Ten flat ribs, in five pairs, form the guard over a drone's electronics. Measure radius from the drone's axis and height from the guard's base ring. Each rib is held at its foot by an M3 screw at radius 111, height 9.5 mm, in a bracket whose floor and rounded inside corners fill the lowest 3 mm. At the crown it ties into two 1.5 mm plates with their facing sides at heights 100 and 112 mm; each plate has a slot for a 7 mm long, 1.5 mm thick tab at radius 26. A screw and spacer join each pair at radius 89.5, height 66. A dome of 93 mm radius, 83 mm high, stays clear beneath. A hand may press on the crown with 100 N. The guard should weigh little, and 1,500 ribs are made a year.

Shared by ten ribs, the push is 10 N each. Even if a rib's foot took all the bending, 10 x 85 mm on its 11 x 1.5 mm section, less the screw hole, gives about 29 MPa. Phenolic laminate 1.5 mm thick bears that and is light, and a flat outline can be routed straight from sheet with no tooling.

The rib arches from the foot over the dome to a head 12 mm deep, which fills the space between the crown plates. The head runs inward to radius 13 mm, so it supports the plates close to their middle. Tabs 7 mm long stand 1.5 mm above and below it and end flush with the plates' outer faces.

A round cutter can't leave sharp inside corners, so small round reliefs flank each tab; without them the plates would ride up on the radii. The foot ends at 3.5 mm height, clear of the bracket's rounded inside corners.

CAD program (CadQuery, mm):

```python
"""Rib. One cage rib: x from the frame's axis, y over the ring. Its head steps in between both star plates, which its tabs enter."""

import math
import cadquery as cq

THIN_T = 1.5
M3_CLEAR = 3.2
ROUTED_R = 1.2  # inside corners that a 2 mm router bit leaves
FOOT_R = 111.0
FOOT_SCREW_Z = 9.5
RIB_SCREW = (89.5, 66.0)
RIB_FOOT_Z = 3.5
RIB_OUTER, RIB_INNER = ((116.5, RIB_FOOT_Z), (97.0, 70.0), (53.0, 108.5)), ((105.5, RIB_FOOT_Z), (87.0, 58.0), (50.0, 95.0))
RIB_CROWN_R, RIB_TOP, RIB_HEAD_H, RIB_TAB_AT, RIB_TAB_L = 37.0, 112.0, 12.0, 26.0, 7.0
RIB_END = 13.0  # the heads carry the star plates inboard of their slots


def crown_mid(start, end):
    """The middle of the arc that leaves start along +x and drops to end."""
    run, drop = end[0] - start[0], start[1] - end[1]
    radius = (run**2 + drop**2) / (2 * drop)
    angle = math.atan2(drop, run)
    return (start[0] + radius * math.sin(angle), start[1] - radius * (1 - math.cos(angle)))


under = RIB_TOP - RIB_HEAD_H
head = [(RIB_CROWN_R, RIB_TOP + THIN_T), (RIB_CROWN_R, RIB_TOP), (RIB_END, RIB_TOP), (RIB_END, under), (RIB_CROWN_R, under), (RIB_CROWN_R, under - THIN_T)]
tab_at = (RIB_TAB_AT, RIB_TOP - RIB_HEAD_H / 2)

reliefs = (
    cq.Workplane("XY")
    .center(*tab_at)
    .rarray(RIB_TAB_L + 2 * ROUTED_R, RIB_HEAD_H, 2, 2)
    .circle(ROUTED_R)
    .extrude(THIN_T)
)
tabs = cq.Workplane("XY").center(*tab_at).rect(RIB_TAB_L, RIB_HEAD_H + 2 * THIN_T).extrude(THIN_T)

rib = (
    cq.Workplane("XY")
    .moveTo(*RIB_OUTER[0])
    .threePointArc(RIB_OUTER[1], RIB_OUTER[2])
    .threePointArc(crown_mid(head[0], RIB_OUTER[2]), head[0])
    .polyline(head[1:], includeCurrent=True)
    .threePointArc(crown_mid(head[-1], RIB_INNER[2]), RIB_INNER[2])
    .threePointArc(RIB_INNER[1], RIB_INNER[0])
    .close()
    .extrude(THIN_T)
    .edges("|Z")
    .edges(
        cq.selectors.BoxSelector(
            (RIB_CROWN_R - 1, under - THIN_T / 2, 0),
            (RIB_CROWN_R + 1, RIB_TOP + THIN_T / 2, THIN_T),
        )
    )
    .fillet(ROUTED_R)
    .cut(reliefs)
    .union(tabs)
    .faces(">Z")
    .workplane(origin=(0, 0, 0))
    .pushPoints([RIB_SCREW, (FOOT_R, FOOT_SCREW_Z)])
    .hole(M3_CLEAR)
)

result = rib
```
